Under a truss clamp's foot, this piece joins a swivel above to a hinge below. All sizes are from the hinge axis, with up toward the foot.

- Hinge: an M8 bolt. Outside this piece come two 0.5 mm friction washers, then a second bracket with 34.4 mm between its inner faces. Its nut must be able to squeeze the stack for drag.
- Swivel: a vertical shoulder screw, shoulder 10 mm across, its head 16 mm across and 3.8 mm high, fitted from below. The foot's underside is at 18.2 mm. Of the shoulder, 4.2 mm is left for this piece and a disc spring, 0.6 mm flat and 1.4 mm free.
- The second bracket folds 90° each way; its web sweeps 12.4 mm from the axis, and a 17.5 mm screw head on it reaches to 6 mm from the axis.
- Load: 785 N straight down, 1.5 times that at proof.
- 20,000 a year, at low cost; occasional rain.

A U of steel strip does this: the web takes the swivel and the two ears take the hinge. It is stamped and bent from S355 in a progressive die, then tumbled and powder coated.

The shoulder's 4.2 mm settles the thickness. Strip of 3.04 mm leaves 1.16 mm for the disc spring, between flat and free. The web is 22 mm wide with a 10.3 mm hole; at 785 N it bends to about 235 MPa, and to 353 at proof, just inside the steel's 355, but the nut's squeeze on the ears adds to that. For about 1 N m of drag, with a friction of 0.2 on two washers of 6.1 mm mean radius, it presses with 410 N. At 15.5 mm below the middle of the web, that adds about 350 MPa before the lamp hangs. But the nut sets where the ears stand, not their force: the squeeze springs each ear in by about 0.22 mm, and as the web bends, the lamp swings it in by 0.08 of that, or 0.12 at proof. So the squeeze falls to about 260 N, or 185 at proof, and adds 225 or 160 MPa. The sum is about 460 MPa under the lamp and 510 at proof, so the web yields beside the hole. It still carries the load: yielding through its whole thickness, the section there takes 355 × 11.7 × 3.04² / 4 = 9.6 N m, and the load at proof asks for 6.4. But the weaker squeeze leaves about 0.6 N m of drag under the lamp and 0.4 at proof. Most of the loss comes back when the load is off; the yielding keeps the rest, so the nut must be drawn up again after a proof load.

Over the ears it measures 33 mm, so the washers slide in with 0.2 mm a side for paint, and the ears can spring inward when the nut is drawn up. Inside, 26.9 mm lets the other bracket's screw head pass. The ears end in a round 9 mm below the axis, and the width keeps 11 mm to each side, so the folding web clears them. The bends have a 2.5 mm inside radius.

CAD program (CadQuery, mm):

```python
"""Inner bracket. The origin is the middle of the hinge, whose axis is Y; +X points up, toward the foot."""

import cadquery as cq

M8_HOLE, SWIVEL_HOLE = 8.5, 10.3
SHEET = 3.04
BEND_R = 2.5
INNER_SPAN, INNER_WIDTH, INNER_REACH, INNER_TIP = 33, 22, 17, 9
span = INNER_SPAN
width = INNER_WIDTH
reach = INNER_REACH
tip = INNER_TIP
web_hole = (
    cq.Workplane("YZ", origin=(reach - SHEET, 0, 0))
    .circle(SWIVEL_HOLE / 2)
    .extrude(SHEET)
)

outer = (
    cq.Workplane("XY", origin=(reach - span, 0, 0))
    .box(2 * span, span, width)
    .edges("|Z")
    .fillet(BEND_R + SHEET)
)
inner = (
    cq.Workplane("XY", origin=(reach - span, 0, 0))
    .box(2 * (span - SHEET), span - 2 * SHEET, width)
    .edges("|Z")
    .fillet(BEND_R)
)
profile = (
    cq.Workplane("XZ", origin=(span / 2 + width / 2 - tip, 0, 0))
    .slot2D(span + width, width)
    .extrude(span, both=True)
)
bolt_hole = cq.Workplane("XZ").circle(M8_HOLE / 2).extrude(span, both=True)

bracket = outer.cut(inner).intersect(profile).cut(bolt_hole).cut(web_hole)

result = bracket
```
